On top of a lever clamp's cylinder, a bracket anchors the two links that hold the lever down. It sits on a flat aluminium face 75 mm wide, on two M8 threads 60 mm apart, which start 8.5 mm down, below 11 mm counterbores. Midway between them, 20 mm above the seat, an 8 mm pin runs parallel to the line of the screws. The links pivot on this pin, one each side, with their inner faces 22.2 mm apart; they rock through about 32°, and their ends sweep an 8 mm radius. They pull straight up with 5.4 kN in total at the highest air pressure, released on every cycle. A round boss, 40 mm across and 4 mm high, stands 30 mm in front of the screw line. Around it the face has a round recess, 65 mm across and 5 mm deep, which runs under the middle of the bracket. Coolant and chips reach everything. Output is 2,000 a year.

The pull lies in the plane of the two screws, so the bracket is an upside-down T: a bar for the screws and a lug for the pin. The lug is 22 mm wide to fill the gap between the links. The bar is 9.5 mm high, which leaves 2.5 mm under the links' ends. At the lug's foot it carries 2,694 N × 19 mm on a 16 × 9.5 mm section, or 213 MPa, which calls for steel.

I mill it from C45 flat bar and nickel plate it against coolant. A 16 mm depth stays 2 mm clear of the boss. The lug ends 3 mm above the pin hole; shear there is 5,390 N/(2 × 3 × 22 mm²) = 41 MPa. The screw holes are 9 mm, so the bracket can shift to line up with the lever before it is tightened. A 1 mm radius eases each corner at the lug's foot.

CAD program (CadQuery, mm):

```python
"""Bracket 63."""

import cadquery as cq

# Mounting holes, alike at both ends
pitch = 60
mount_m = 8
# Lever
arm_square = 22
pin_d = 8
# Bracket
bar_length = 74
bar_depth = 16
bar_height = 9.5
bar_bevel = 3  # on the rear corners
base_pin = 20  # above the body
lug_height = 27
lug_chamfer = 1

LEAD = 0.3
LUG_ROOT = 1
CLEARANCE = {5: 5.5, 6: 6.6, 8: 9, 10: 11}

ON_BASE = (True, True, False)


def make_bracket():
    """The origin is on the seat, between the two screws."""
    bar = (
        cq.Workplane("XY")
        .box(bar_length, bar_depth, bar_height, centered=ON_BASE)
        .edges("|Z and >Y")
        .chamfer(bar_bevel)
    )
    lug = (
        cq.Workplane("XY")
        .box(arm_square, bar_depth, lug_height, centered=ON_BASE)
        .edges("|X and >Z")
        .chamfer(lug_chamfer)
        .faces(">X")
        .workplane(origin=(0, 0, base_pin))
        .hole(pin_d)
        .edges("%CIRCLE")
        .chamfer(LEAD)
    )
    lug_roots = cq.selectors.BoxSelector(
        (-arm_square / 2 - 1, -1, bar_height - 0.5),
        (arm_square / 2 + 1, 1, bar_height + 0.5),
    )
    return (
        bar.union(lug)
        .edges("|Y")
        .edges(lug_roots)
        .fillet(LUG_ROOT)
        .faces(">Z")
        .workplane(origin=(0, 0, 0))
        .rarray(pitch, 1, 2, 1)
        .hole(CLEARANCE[mount_m])
    )


result = make_bracket()
```
